Leaves and lumps of powder get into a spraying drone's tank at the filler. A basket in the neck must catch them; a fine mesh at the tank's outlet deals with the rest.

- Neck: 154 mm outside. Its bore varies from tank to tank but is never under 140 mm.
- A screw cap presses the basket down onto the neck's rim. Foam ring gaskets, with a bore of 138.7 mm and 154.6 mm outside, seal above and below it. They should stay on the basket when it is lifted out.
- The cap has a centring ring, 136 mm across, that reaches 3 mm below the top of the clamped rim.
- The tank is filled by hose at 35 l/min; the basket must not overflow. The tank's only vent is in the cap, so while it is filled its air must leave by the neck.
- Pesticides, fertiliser, sun.
- 20,000 a year. It is knocked out by hand and rinsed daily.

Polypropylene stands up to the chemicals and survives being knocked out; against the sun it must be a UV-stabilised grade. The basket is one moulding with walls about 2 mm thick, tapered so that it leaves both the mould and the neck easily.

Its body is 140 mm across at the top, so it passes the tightest neck. A flange 2 mm thick reaches out to 153 mm and is clamped between the gaskets. The lower gasket grips the body. The upper one grips a 1.2 mm lip on the flange, so both stay on when the basket comes out. Inside that lip the cap's 136 mm ring fits closely and centres everything.

The basket is 60 mm deep. Its floor has 24 radial slots, 38 mm long and about 1.8 mm wide at their narrowest: 1,640 mm² in all. At 35 l/min the flow through them alone would be 0.36 m/s, which needs about 20 mm of liquid standing in the basket.

That holds only if the tank's air can get out, and a closed wall would leave it no free way: the gasket seals the flange, and the liquid covers every slot in the floor. The air would push back, and the basket could overflow with pesticide. So the wall has eight slots, from the floor's edge up to 15 mm below the flange, 2.4 mm wide at the bottom and 1.6 mm at the top. Above 20 mm of liquid they leave some 330 mm² for the air, which passes at 1.8 m/s and pushes back by less than 1 mm of liquid. Even in the tightest neck the basket's taper leaves the air a gap of at least 1.5 mm on its way to them. As they are open at the bottom, the mould needs no slides for them.

The part in CadQuery (millimetres):

```python
"""Filler strainer. A slotted basket that hangs in the neck; z = 0 is the underside of its flange."""

import cadquery as cq

NECK_D = 154
STRAINER_D = 140
STRAINER_T = 2

r = STRAINER_D / 2
basket = (
    cq.Workplane("XZ")
    .polyline([(0, -60), (r - 6, -60), (r, 0), (NECK_D / 2 - 0.5, 0), (NECK_D / 2 - 0.4, STRAINER_T), (r - 0.2, STRAINER_T),
               (r - 0.3, STRAINER_T + 1.2), (r - 1.7, STRAINER_T + 1.2), (r - 7.8, -58), (0, -58)])
    .close()
    .revolve(360, (0, 0), (0, 1))
    .edges(cq.selectors.NearestToPointSelector((0, 0, -58))).fillet(2)
    .edges(cq.selectors.NearestToPointSelector((0, 0, -60))).fillet(4)
)

floor_slots = (
    cq.Workplane("XY", origin=(0, 0, -58))
    .polarArray(39, 0, 360, 24)
    .rect(38, 2)
    .extrude(-2, taper=3)
)

# Slots in the wall, between those of the floor, let the tank's air out above the liquid
wall_slots = (
    cq.Workplane("XY", origin=(0, 0, -61))
    .polarArray(65, 7.5, 360, 8)
    .rect(12, 2.4)
    .extrude(46, taper=0.5)
)

result = basket.cut(floor_slots).cut(wall_slots)
```
